Two of these links, side by side, join a sliding nut to the crank that bends a gripper's fingertip.

- Nut end: turns on a 2.97 mm trunnion.
- Crank end: 16 mm away, holds a 2.5 mm pin (ISO 2338, m6) that turns in the crank. The pin has no other retention, so both links must grip it.
- Sideways, each link runs between the nut's flank and a channel wall, 1.7 mm apart.
- The pair carries 156 N in rated use and about 410 N when the fingertip is knocked, in push or pull.
- It works in grease, in dry indoor air.
- Each gripper has two such pairs, so 800 links are needed a year.

The channel leaves 1.7 mm, so the link is a flat strip of 1.52 mm stainless sheet, laser-cut with both holes reamed. Sheet stock gives the thickness without machining the faces.

One hole is 3.0 mm and turns freely on the trunnion. The other is 2.48 mm, so the pin presses in and ties the two links together like a chain link. Both holes have a small countersink on one side, which starts the trunnion and the pin without shaving the edge.

The eyes are 5.2 mm wide. Beside the larger hole that leaves 2.2 × 1.52 mm of steel. With half of the 410 N knock on each link, the stress is about 61 MPa, well below the yield of 304. Between the eyes the strip narrows to 3 mm. Its section there, 4.6 mm², is still larger than the 3.3 mm² at the eye, so the waist costs no strength.

CAD program (FreeCAD, mm):

```python
"""Finger rod."""

import math
import FreeCAD as App
import Part
from FreeCAD import Vector

LEAD_IN = 0.3
ROD_THICK = 1.52
ROD_EYE = 2.6
ROD_WAIST = 3
ROD_HOLES = (3, 2.48)
FINGER_DRIVE = dict(rod=16)


def outline(points, z):
    """The edges of an open line through (x, y, corner radius), its two ends sharp."""
    spots, edges = [Vector(x, y, z) for x, y, radius in points], []
    last = spots[0]
    for k in range(1, len(spots) - 1):
        corner, radius = spots[k], points[k][2]
        a, b = (spots[k - 1] - corner).normalize(), (spots[k + 1] - corner).normalize()
        half = a.getAngle(b) / 2
        back = radius / math.tan(half)
        start, end = corner + a * back, corner + b * back
        middle = corner + (a + b).normalize() * (radius / math.sin(half) - radius)
        edges.append(Part.LineSegment(last, start).toShape())
        edges.append(Part.Arc(start, middle, end).toShape())
        last = end
    edges.append(Part.LineSegment(last, spots[-1]).toShape())
    return edges


def mirrored(half):
    return [(-x, y, radius) for x, y, radius in reversed(half)]


def bore(y, d, start, end):
    """A cylinder from one depth under the top face to another."""
    return Part.makeCylinder(d / 2, end - start, Vector(0, y, -end))


def countersink(y, d):
    return Part.makeCone(0, d / 2, d / 2, Vector(0, y, -d / 2))


drive = FINGER_DRIVE

eye, waist, long = ROD_EYE, ROD_WAIST / 2, drive["rod"]
half = [(eye, 0, 0), (eye, eye - 0.8, 2), (waist, eye + 1.8, 3), (waist, long - eye - 1.8, 3), (eye, long - eye + 0.8, 2), (eye, long, 0)]
z = -ROD_THICK
far_end = Part.Arc(Vector(eye, long, z), Vector(0, long + eye, z), Vector(-eye, long, z)).toShape()
near_end = Part.Arc(Vector(-eye, 0, z), Vector(0, -eye, z), Vector(eye, 0, z)).toShape()
wire = Part.Wire(outline(half, z) + [far_end] + outline(mirrored(half), z) + [near_end])
link = Part.Face(wire).extrude(Vector(0, 0, ROD_THICK))
for y, d in zip((0, long), ROD_HOLES):
    link = link.cut(bore(y, d, 0, ROD_THICK))
    link = link.cut(countersink(y, d + LEAD_IN))

result = link
Part.show(result)
```
